The nose of a screwdriving spindle is open at the front, where a shaft turns and slides. This part closes the opening against dust and is removed by hand for service. Stations run forward from the nose's shoulder.

- Nose, of 303 stainless: shoulder 14.5 across; relief 12 across to 1.5; male thread M13 x 0.75 from 1.5 to 5, where the nose ends
- Shaft: 9 across, up to 1,100 rpm, must never be touched
- The 9 mm length of shaft reaches from 6.5 to 18.5 when out, and from 2.5 to 14.5 when pushed in; a spring lies behind it
- The part goes on over the shaft from the front
- Bare hands and dry air only
- 300 a year

Dust is kept out by a narrow gap, since a rubbing seal would add drag at the shaft. The gap works only where the 9 mm length is always present, which is between 6.5 and 14.5. I put it at 7 to 9: a lip 2 long with a 9.8 bore, 0.4 clear all round.

Behind the lip the bore opens to a 13.3 relief, so the threading tool can run out, and then to the M13 x 0.75 thread. All 3.5 mm of the nose's thread is engaged, and the rear face tightens against the shoulder.

The outside is 16 across and 9 long, enough for two fingers, with 50 straight knurls 0.1 deep. At the relief 1.25 mm of wall is left under the knurls.

303 stainless turns cleanly and needs no coating that fingers would wear off. The nose is 303 too, and dry stainless threads can seize on each other, so the thread gets a smear of grease at assembly and again whenever it has been cleaned. The ring is turned and knurled on the bar, then bored and threaded.

The part in CadQuery (millimetres):

```python
"""Knurled ring. z runs rearward from its front end: z = 0 is station 9, and z = 9 is the nose's shoulder."""

import cadquery as cq

EDGE = 0.3  # lead-in and edge break
# diameter and length of each step, from the front
KNURLED_RING = (16, 9)
GAP = (9.8, 2)
RELIEF = (13.3, 1.5)
THREAD = (13, 5.5)
KNURL_COUNT, KNURL_DEPTH, KNURL_W = 50, 0.1, 0.8

d, length = KNURLED_RING
ring = cq.Workplane("XY").circle(d / 2).extrude(length).edges("%CIRCLE").chamfer(EDGE)

bore = (
    cq.Workplane("XY")
    .circle(GAP[0] / 2).extrude(GAP[1])
    .faces(">Z").workplane().circle(RELIEF[0] / 2).extrude(RELIEF[1])
    .faces(">Z").workplane().circle(THREAD[0] / 2).extrude(THREAD[1])
)

knurl = (
    cq.Sketch()
    .parray(d / 2, 0, 360, KNURL_COUNT)
    .polygon([(0, KNURL_W / 2), (-KNURL_DEPTH, 0), (0, -KNURL_W / 2), (0, KNURL_W / 2)])
)
knurling = cq.Workplane("XY").placeSketch(knurl).extrude(length)

result = ring.cut(bore).cut(knurling)
```
